Lower housing of a solid driven axle, six a year. Origin: differential centre; x along the axle, y towards mid-rover, z up. The upper housing meets it at z 0.

- Bearings held between the housings: 10 x 19 x 5 from |x| 18.2; 6 x 13 x 5 ending at |x| 69; on the pinion, 6 x 19 x 6 from y 32 (440 N) and 6 x 13 x 5 from y 41 (240 N).
- Ring gear: radius 28.8, x -17 to -6. Differential case: radius 19, to x 15. Bevel pinion: radius 11.5, to y 30.2. Half shafts: 7.9 across.
- From above: 3 mm dowels at (±39, -14); 2.9 mm tapping screws, reaching 8 below z 0, at (±31, -15), (±26, 14), (±14.5, 37).
- Wheel carriers, 23.2 bore, cover |x| 54 to 70.5, screwed from below at 58.5 with 2.9 mm tapping screws.
- Link balls with M3 bolts along x at (±48, 20, -14), 130 N each along y; their eyes fit between |x| 37 and 44.
- The same bolts carry the roll bar's drop links inboard of the eyes: balls from |x| 29 to 37, nuts and bolt ends to 22. Their rods rise from there and lean as the axle rolls; up to 145 N each along z.

Wheel radius is 80; keep 40 off the ground. Gritty sites.

The shape is a gear bowl, two tubes, a pinion snout and two link eyes in one piece. At six a year I sinter it from PA12.

The bowl is 30.5 mm in radius inside, 1.7 mm clear of the ring gear, and 34 outside. That leaves 46 mm to the ground. The tubes are 23 mm across, to slip into the carriers. That leaves 0.1 mm a side, which a print can use up, so their ends are dressed to 23 mm with the two housings screwed together.

The half seats are milled with the split face as datum, because a print is too rough for bearings. A web between the two pinion seats, from y 38 to 41, locates the pinion. The dowel holes are reamed to 2.97 mm in the same setting, for a print can't hold that either, so the pins stay in this half.

The six screws cut their thread in 2.3 mm pilot holes. These run right through the 9.5 mm bosses, so that the powder runs out.

A plain split face would let grit in to the gears, for behind the bowl its screws stand 62 mm apart. So it gets a thin bead of silicone sealant at assembly, along its outer edge round the bowl and snout and out to the wheel carriers, kept clear of the bearing seats. The screws are tightened while the bead is wet, so that the faces still meet and the seats stay round. I choose a neutral-curing silicone, because the acid that the common kind gives off rusts gears and bearings.

Each eye has a 5 mm bore for metal bushes, which keep the bolt's clamping off the nylon. A buttress behind the ball, in line with the link, ties the load into the tube. The drop link's 145 N bends the eye's arm, 6 by 20 mm beside the tube, to 3 MPa and twists it to 6 MPa, which is little for PA12.

The model, in build123d:

```python
"""Axle bottom."""

from functools import cache
from build123d import *

PILOT = 2.3
SMALL, MEDIUM, LARGE = (6, 13, 5, 8.2), (6, 19, 6, 10.2), (10, 19, 5, 12.9)  # bearings 686, 626 and 6800: bore, outside, width, inner ring
BEARING_W = 5
LIP = 1.5
LIP_BORE = 10.6
PRINT_PLAY = 0.25  # end play beside each 6 x 13 bearing
DOWEL = 3
DOWEL_PRESS = 0.03
LUG_T, BUSH_D, BUSH_FLANGE, BUSH_LIP = 7, 5, 7, 1  # two flanged bushes meet in each nylon eye, so that its bolt clamps metal only
BALL_W = 8
YOKE_L = 17
KINGPIN_X, TUBE_R = 86, 11.5
TUBE_END = KINGPIN_X - YOKE_L + LIP
CASE_BEARING = 18
PINION_BEARINGS = (32, 41)  # a 626 behind the teeth, then a 686; one axle taking the whole peak torque loads them with 440 and 240 N
CASE_SHIM = 0.2
CASE_FLOAT = 0.05
CASE_LIP = CASE_BEARING + CASE_SHIM + BEARING_W + CASE_FLOAT
PINION_JOINT = PINION_BEARINGS[1] + BEARING_W + YOKE_L
HOUSING_SCREWS = [(s * x, y) for x, y in ((31, -15), (26, 14), (14.5, 37)) for s in (-1, 1)]
HOUSING_DOWELS, HOUSING_DOWEL_L = [(-39, -14), (39, -14)], 8
HOUSING_BOSS = 9.5
CARRIER_START = 54
CARRIER_SCREW_X = 58.5
LOWER_BALL = (48, 20, -14)
BOTTOM = (Align.CENTER, Align.CENTER, Align.MIN)
CUT = Mode.SUBTRACT
X, Y, Z = Vector(1, 0, 0), Vector(0, 1, 0), Vector(0, 0, 1)


def along(at, way, x_dir=None):
    """The place whose z axis points along way."""
    return Location(Plane(origin=at, z_dir=way, x_dir=x_dir))


def peg(d, at, way, length, mode=Mode.ADD):
    """A round boss or hole."""
    with Locations(along(at, way)):
        Cylinder(d / 2, length, align=BOTTOM, mode=mode)


def bush_seats(face, way):
    """The bore of a nylon eye, with room for the flanges of its two bushes."""
    peg(BUSH_D, face, way, LUG_T, CUT)
    for at, inward in ((face, way), (face + way * LUG_T, -way)):
        peg(BUSH_FLANGE + 0.3, at, inward, BUSH_LIP, CUT)


def outline(points, plane=Plane.XY, corner=0, grow=0):
    """A polygon as a sketch, with rounded corners or grown all round."""
    area = sum(a[0] * b[1] - b[0] * a[1] for a, b in zip(points, [*points[1:], points[0]]))
    with BuildSketch(plane) as sketch:
        Polygon(*(points if area > 0 else points[::-1]), align=None)
        if corner:
            fillet(sketch.vertices(), corner)
        if grow:
            offset(amount=grow)
    return sketch.sketch


def axle_half(high):
    """What the upper and lower halves share: tubes, differential bowl, pinion snout and screw bosses."""
    with BuildPart() as half:
        revolve(outline([(-TUBE_END, 0), (-TUBE_END, TUBE_R), (-32, TUBE_R), (-25, 15), (-21, 19), (-21, 31.5), (-19, 34), (-4, 34), (6, 26), (19, 24), (26, 14), (32, TUBE_R), (TUBE_END, TUBE_R), (TUBE_END, 0)]), Axis.X, 180)
        revolve(outline([(0, 15), (16, 15), (16, 31), (13.5, 34), (13.5, 40), (10.5, 43), (10.5, PINION_JOINT - YOKE_L + LIP), (0, PINION_JOINT - YOKE_L + LIP)]), -Axis.Y, 180)
        for x, y in HOUSING_SCREWS + HOUSING_DOWELS:
            peg(8, (x, y, 0), Z, high)
            root = (x, y * 0.5) if abs(y) < 20 else (x * 0.5, y)
            with Locations(((x + root[0]) / 2, (y + root[1]) / 2, high / 2)):
                Box(abs(x - root[0]) or 7.9, abs(y - root[1]) or 7.9, high)
    return half.part


TUBE_SEATS = [(LARGE[1], CASE_BEARING - 0.3, CASE_LIP), (SMALL[1], TUBE_END - LIP - BEARING_W - PRINT_PLAY, TUBE_END - LIP)]
SNOUT_SEATS = [(MEDIUM[1], PINION_BEARINGS[0] - 1.2, PINION_BEARINGS[0] + MEDIUM[2]), (SMALL[1], PINION_BEARINGS[1], PINION_BEARINGS[1] + BEARING_W + PRINT_PLAY)]


def axle_room():
    """Gear room, bearing seats with their lips, and shaft ways."""
    (large, mouth, _), (small, seat_start, lip) = TUBE_SEATS
    tube = [(mouth, large / 2), (CASE_LIP, large / 2), (CASE_LIP, 8.3), (CASE_BEARING + 7, 8.3), (CASE_BEARING + 9, 5.3),
            (seat_start, 5.3), (seat_start, small / 2), (lip, small / 2), (lip, 5.3), (TUBE_END, 5.3), (TUBE_END, 0)]
    bowl = [(-mouth, 30.5), (-5, 30.5), (2, 22), (mouth, 20.5)]
    revolve(outline([*[(-x, r) for x, r in tube[::-1]], *bowl, *tube]), Axis.X, mode=CUT)
    peg(25.5, (0, 0, 0), Y, SNOUT_SEATS[0][1], CUT)
    peg(LIP_BORE, (0, 0, 0), Y, PINION_JOINT, CUT)
    for d, start, end in SNOUT_SEATS:  # the web between them locates the pinion
        peg(d, (0, start, 0), Y, end - start, CUT)


def lug(ball, way, root, proud=(0, 0), radius=5):
    """An eye for the M3 bolt of a ball, on a root of (y, z) points. It lies along way from the ball.
    proud: how far the near and the far bush stand out, so that the rod beside them can lean as the axle rolls."""
    face = Vector(ball) + way * BALL_W / 2
    extrude(outline([ball[1:], *root], Plane.YZ.offset((face + way * proud[0]).X), grow=radius), LUG_T - sum(proud), dir=way)
    bush_seats(face, way)


@cache
def make_axle_bottom():
    with BuildPart() as bottom:
        add(axle_half(HOUSING_BOSS).mirror(Plane.XY))
        for side in (-1, 1):
            root, face = [(-1, -7), (6, -5.5)], LOWER_BALL[0] - BALL_W / 2
            lug((side * LOWER_BALL[0], *LOWER_BALL[1:]), X * -side, [(17, -21), *root], (0, BUSH_LIP))
            extrude(outline([(9, -13), *root], Plane.YZ.offset(side * face), grow=5), CARRIER_START - 0.5 - face, dir=X * side)  # buttress, in line with the link
            peg(PILOT, (side * CARRIER_SCREW_X, 0, 0), -Z, TUBE_R, CUT)
        axle_room()
        for x, y in HOUSING_SCREWS:  # right through, so that the powder runs out
            peg(PILOT, (x, y, 0), -Z, HOUSING_BOSS, CUT)
        for x, y in HOUSING_DOWELS:
            peg(DOWEL - DOWEL_PRESS, (x, y, 0), -Z, HOUSING_DOWEL_L - 1, CUT)
    return bottom.part


result = make_axle_bottom()
```
